An operator's panel, 4 mm ABS, lies over a 5 mm steel frame in a warehouse robot, with room for switches between them. Eight supports hold the two apart: four where the panel is screwed down, four under a touch screen of about 2 kg.

- Gap between panel and frame: 16 mm.
- An M5 screw passes from above through a 5.5 hole in the panel into the frame's thread, and clamps with about 1 kN.
- Under the screen the frame is only a land 25 wide between openings.
- People lean on the panel and press the screen.
- Nothing may fall out when the panel is lifted off.
- 2,400 a year.

A turned sleeve suits a piece this small and plain. It is S235 bar, 14 across and 16 long with a 5.5 bore, welded to the frame and coated with it, so it stays put when the panel comes off.

The diameter balances two needs. On the 25 mm land it leaves about 5 each side for the weld. At the top it gives the ABS a ring of some 113 mm², so the screw's 1 kN presses with 9 MPa, which the plastic bears without creeping much.

The bore clears the M5 screw and lines up with the frame's thread. Under the screen the same sleeve serves as a plain prop, and its bore stays empty. The outer edges are chamfered 0.4, so they don't cut into the panel.

The part in CadQuery (millimetres):

```python
"""Deck spacer."""

import cadquery as cq

CLEAR = {3: 3.4, 4: 4.5, 5: 5.5, 6: 6.6, 8: 9, 10: 11, 12: 13.5, 16: 17.5}  # clearance holes, ISO 273 medium
DECK_SPACER_D = 14
SPACER_L = 16

outer = DECK_SPACER_D
bore = CLEAR[5]
length = SPACER_L

result = (
    cq.Workplane("XY")
    .circle(outer / 2)
    .extrude(length)
    .faces("<Z or >Z")
    .edges()
    .chamfer(0.4)
    .cut(cq.Workplane("XY").circle(bore / 2).extrude(length))
)
```
